A permanent-magnet rotor needs an iron core 50 mm long to carry flux between its ten magnet poles.

Requirements:
- Shaft seat 36.08 mm, knurled; the core is pressed on.
- Magnets: 17 mm wide with flat backs, which lie 31 mm from the axis. Their outer faces lie at radius 35.75. They are glued and need locating sideways.
- The magnets stand in two rows of ten, each 25 mm long. The second row is turned 3° against the first, to cancel cogging. One kind of sheet should serve both rows.
- A straight rod or pin must be able to line up the whole stack.
- Peak torque 24.6 N m, top speed 3,000 rpm; low inertia is welcome.
- The strip is shared with the stator and is 0.5 mm thick; 1.2 million sheets a year.

Sheets of M400-50A, 0.5 mm thick, come off a progressive die; a hundred make the 50 mm.

The blank is 66 mm across with ten flats 31 mm from the axis. Each flat is 17.1 mm wide between low shoulders, about 0.9 mm high, which locate a magnet sideways with 0.1 mm of play. The 36 mm bore is 0.08 mm tight on the knurl.

Five 6 mm holes on a 49 mm circle take the aligning pins and save some inertia. They lie behind the middles of alternate magnets, where the flux parts to both sides and the iron has least to carry. They leave 3.5 mm of iron toward the bore and toward the flat.

The holes are set 1.5° beside the magnets' centre lines. When half of the stack is turned over, its holes still line up with the others, but its flats have moved by 3°. One die therefore makes both rows.

The part in CadQuery (millimetres):

```python
"""Rotor lamination. The holes stand half the skew beside the poles. The rear half of the stack is turned over, so that holes in line skew the two rows."""

import cadquery as cq

sheet_t = 0.5
poles = 10
skew = 3  # between the rows: half a period of the cogging, which comes 60 times a turn
magnet_w, magnet_seat, magnet_play = 17, 31, 0.1
core_d, core_holes, core_hole_d, core_hole_circle = 66, 5, 6, 49
core_seat_d = 36

magnets = (
    cq.Workplane("XY")
    .polarArray(magnet_seat + 3, 0, 360, poles)
    .rect(6, magnet_w + magnet_play)
    .extrude(sheet_t)
    .edges("|Z")
    .fillet(0.3)
)

lamination = (
    cq.Workplane("XY")
    .circle(core_d / 2)
    .circle(core_seat_d / 2)
    .polarArray(core_hole_circle / 2, skew / 2, 360, core_holes)
    .circle(core_hole_d / 2)
    .extrude(sheet_t)
    .cut(magnets)
)

result = lamination
```
